- A lid on top of a robot base's connector box. The back-up battery board hangs under it, so that lifting the lid brings the cells into reach.
- Opening: 52 x 92 mm, with M5 threads round it on a 64 x 104 mm rectangle.
- Board: 46 x 86 mm and 1.6 mm thick, with holes on 38 x 78 mm. It hangs on M3 spacers 8 mm long, tapped right through, and is held from below by M3 x 6 screws.
- All patterns share one centre.
- It carries only the board and two AA cells.
- Dusty hall, IP40. Needed: 300 a year.

This lid carries almost nothing, so the screws settle its thickness. An M3 x 6 screw through 3 mm of plate enters the spacer by 3 mm. The board's screw enters from below by 6 - 1.6 = 4.4 mm. Together that is 7.4 of the spacer's 8 mm, so the two tips don't meet.

A flat S235 blank, cut by laser and powder coated, needs no bending or tapping. At 76 x 116 mm it overlaps the opening by 12 mm all round, and the M5 holes lie in the middle of that border. The board's holes use the opening's centre, so the board passes through with 3 mm to spare on each side. Corners are rounded to 6 mm.

The model, in CadQuery:

```python
"""Battery hatch."""

import cadquery as cq

CLEAR = {3: 3.4, 4: 4.5, 5: 5.5, 6: 6.6, 8: 9, 10: 11, 12: 13.5}


def corners(a, b, centre=(0, 0)):
    return [(centre[0] + u * a / 2, centre[1] + v * b / 2) for u, v in ((1, 1), (-1, 1), (-1, -1), (1, -1))]


HATCH_PLATE = (76, 116)
HATCH_T = 3
HATCH_BOLTS = corners(64, 104)
BOARD_HOLES = corners(38, 78)

radius = 6

result = (
    cq.Workplane("XY")
    .box(*HATCH_PLATE, HATCH_T, centered=(True, True, False))
    .edges("|Z")
    .fillet(radius)
    .faces(">Z")
    .workplane(origin=(0, 0, HATCH_T))
    .pushPoints(HATCH_BOLTS)
    .hole(CLEAR[5])
    .pushPoints(BOARD_HOLES)
    .hole(CLEAR[3])
)
```
